A reception robot of 19 kg drives on two wheels over polished stone, carpet and door sills. This part is the tread of one wheel.

- Wheel rim: cast aluminium, 30 mm wide, 128 mm across at its middle plane and 127.2 at both edges.
- On the rim stands a flat gate pad, 0.5 mm proud at the middle of its length and 1.4 mm at its ends, 22 mm long round the rim, and reaching 1.8 mm to one side of the middle plane.
- Rolling diameter: 140 mm, as the speed control counts on it.
- Load: 40 N in normal running; 190 N if the robot is pushed over onto one wheel.
- Drive torque: up to 4 N·m. The tread must never creep on the rim.
- Room: no wider than 34 mm, centred on the rim.
- 3,000 a year.

Creep would falsify the speed control, so the tread is rubber cured directly onto the rim, without a groove or a clamped edge. At 4 N·m the bond carries 62 N on some 12,000 mm² of rim, about 0.005 MPa.

Rim and rolling diameter leave 6 mm of rubber at the middle. The pad is flat and the rim round, so it takes 0.5 mm of that at the middle of its length and 1.4 mm at its ends. That leaves 4.6 mm at the thinnest place, so the rubber simply flows round it and hides it.

The tyre is exactly as wide as the rim, 30 mm, because the steel mould shuts on the rim's edges. The mould parts at the middle plane. From there the tread falls by 0.4 mm in radius over 11.5 mm to each side, which is 2 degrees of draft and also makes the middle touch the floor first. Shoulders of 3.7 mm radius lead it over sill edges when the robot turns on them.

The model, in build123d:

```python
"""Tyre."""

import math
from build123d import *

SIDES = (1, -1)  # left, right
X = Vector(1, 0, 0)
LEAN = math.tan(math.radians(1.5))  # draft of the gate pad's top, away from the parting plane
WHEEL_D = 140
WHEEL_W = 30
TYRE_T = 6
WHEEL_GATE, GATE_PAD, GATE_DRAFT = (22, 1.8), 0.5, math.tan(math.radians(10))  # wide and deep; the gate is trimmed flush with a pad on the rim, which the tyre covers
WHEEL_RIM_R = WHEEL_D / 2 - TYRE_T


def gate_section(out, wide, deep):
    """On the wheel's parting plane, so far outside its rim."""
    x, half = WHEEL_RIM_R + out, wide / 2
    return Wire.make_polygon([(x, -half, 0), (x, half, 0), *((x - LEAN * deep, (half - GATE_DRAFT * deep) * side, deep) for side in SIDES)])


def gate_pad():
    return Solid.extrude(Face(gate_section(GATE_PAD, *WHEEL_GATE)), -X * 3)


h, r, outside = WHEEL_W / 2, WHEEL_RIM_R, WHEEL_D / 2
with BuildPart() as tyre:
    with BuildSketch(Plane.XZ):
        with BuildLine():
            Polyline((r, 0), (r - 0.4, h), (outside - 4, h))
            RadiusArc((outside - 4, h), (outside - 0.4, h - 3.5), 3.7)
            Line((outside - 0.4, h - 3.5), (outside, 0))
            mirror(about=Plane.XZ)
        make_face()
    revolve(axis=Axis.Z)
    add(gate_pad(), mode=Mode.SUBTRACT)

result = tyre.part
```
